A dual wafer pod opener stands in a bay of a tool's front wall. This part ties its two sills to the wall at the bay's foot. Sizes run from the bay's middle and its foot.

- Wall: M8 threads 10 and 430 mm to each side, 32 mm up. The part's height is set at fitting, by at least 3 mm up or down.
- Sills: two, each 406 mm wide, 50 mm high and 12 mm thick, centred 220 mm to each side. Their backs stand 12 mm in front of the wall. Each has four countersunk holes for M6 screws, 190 mm to each side of its own middle, 10 and 40 mm up.
- The wall bolts must stay within reach from the front once the sills are on.
- Nothing may stand proud of the wall plane.
- Load: the 76 kg opener with two 9 kg pods.
- Room: 920 mm wide; the plates above start 54 mm up.
- Indoors, 5 to 30 °C. 150 a year.

The strip has to join both sills to the wall and still leave its own bolts in reach. It is one bar of 6061-T6, 874 × 50 × 12 mm, faced all round, slotted and tapped, then anodised.

The 12 mm thickness fills the space between wall and sills. Eight M6 threads run through it, four for each sill. An M6 × 20 countersunk screw through a 12 mm sill engages 8 mm and stops 4 mm short of the wall.

The four wall bolts sit where no sill covers them: two in the 34 mm gap between the sills, and one past each outer end. A 13 mm M8 head clears the sill there by 0.5 mm.

Their slots are upright, 9 × 22 mm, so the strip can move 7 mm down on its bolts, and 4 mm up before it meets the plates above. The load is 94 × 9.81 = 922 N, or 231 N for each bolt.

The model, in OpenSCAD:

```openscad
// Base strip. x and z run from the bay's middle and its foot; the wall is at y = 15, and the front looks to -y.

$fn = 96;

SIDES = [-1, 1];
PITCH = 440;
PORT_X = [-PITCH / 2, PITCH / 2];
PLATE_T = 15;
SILL_T = 12;
SILL_H = 50;
BASE_HALF = 437;
BASE_SLOT = [9, 22];
BASE_SLOTS = [for (x = [7 - BASE_HALF, -10, 10, BASE_HALF - 7]) [x, 32]];
SILL_SCREW_D = 6;
SILL_SCREWS = [for (s = SIDES, z = [10, 40]) [s * 190, z]];  // (x, z) about each port
eps = 0.01;

// An upright slot of overall size [w, h].
module slot(size) {
    hull()
        for (s = SIDES)
            translate([0, s * (size[1] - size[0]) / 2])
                circle(d = size[0]);
}

// Extrudes a sketch in (x, z).
module along_y(y0, y1) {
    translate([0, y1, 0])
        rotate([90, 0, 0])
            linear_extrude(height = y1 - y0)
                children();
}

difference() {
    translate([-BASE_HALF, PLATE_T - SILL_T, 0])
        cube([2 * BASE_HALF, SILL_T, SILL_H]);

    along_y(PLATE_T - SILL_T - eps, PLATE_T + eps) {
        // Tapped holes
        for (x = PORT_X, p = SILL_SCREWS)
            translate([x + p[0], p[1]])
                circle(d = SILL_SCREW_D);

        // M8 to the tool's frame
        for (p = BASE_SLOTS)
            translate(p)
                slot(BASE_SLOT);
    }
}
```
